Two cabinet doors meet in the middle of an opening 230 mm high, and need a post behind them to seal against and latch to. Both door rims, 2.5 mm apart and centred on the post, press into a foam strip 12 mm wide on its front. A latch on the right-hand door swings an arm behind the post, 8.5 mm below mid-height, reaching 2 mm past its centreline; the arm's depth can be set to suit, and its pull is taken as 150 N. Sheet-metal walls 2 mm thick close the opening above and below, with 5.5 mm holes on the post's axis, and ledges on both sides end 10.5 mm from the centreline. The cart it belongs to shakes; 100 a year.

A piece of flat bar does this, sawn to 230 mm, so it just fills the height between the walls. A folded sheet post would save little weight and need its own end flanges.

The section is 20 × 10 mm. The width carries the 12 mm foam with 4 mm to spare at each side and gives the latch arm 12 mm of overlap, while still fitting between the ledges.

The depth resists the latch. With 150 N at mid-height the bar bends by 150 × 230³ / (48 × 206,000 × 1,667) = 0.11 mm, so the foam stays evenly squeezed. Stress is 26 MPa, and S235 is ample.

Each end has an M5 thread 12 mm deep, on the axis. One screw through each wall holds the post, with medium thread locker against the cart's shaking, and it comes out again when the foam needs replacing.

The part in build123d (millimetres):

```python
"""Mullion."""

from build123d import *

OPENING = (710, 230)
MULLION = (20, 10)
PITCH = {3: 0.5, 4: 0.7, 5: 0.8, 6: 1, 8: 1.25, 10: 1.5, 12: 1.75, 20: 2.5}  # ISO coarse threads
DOWN = (Align.CENTER, Align.CENTER, Align.MAX)


def tap_drill(d):
    return round(d - PITCH[d] + 0.01, 1)


def drill_depth(d, thread):
    return thread + 3 * PITCH[d]


def blind_tapped(d, thread):
    """Cuts a blind tapped hole below each active location."""
    Cylinder(d / 2, thread, align=DOWN, mode=Mode.SUBTRACT)
    Cylinder(tap_drill(d) / 2, drill_depth(d, thread), align=DOWN, mode=Mode.SUBTRACT)


POST_THREAD = 12
POST_ENDS = [Plane((0, 0, end * OPENING[1] / 2), z_dir=(0, 0, end)) for end in (-1, 1)]

with BuildPart() as bar:
    Box(*MULLION, OPENING[1])
    with Locations(*POST_ENDS):
        blind_tapped(5, POST_THREAD)

result = bar.part
```
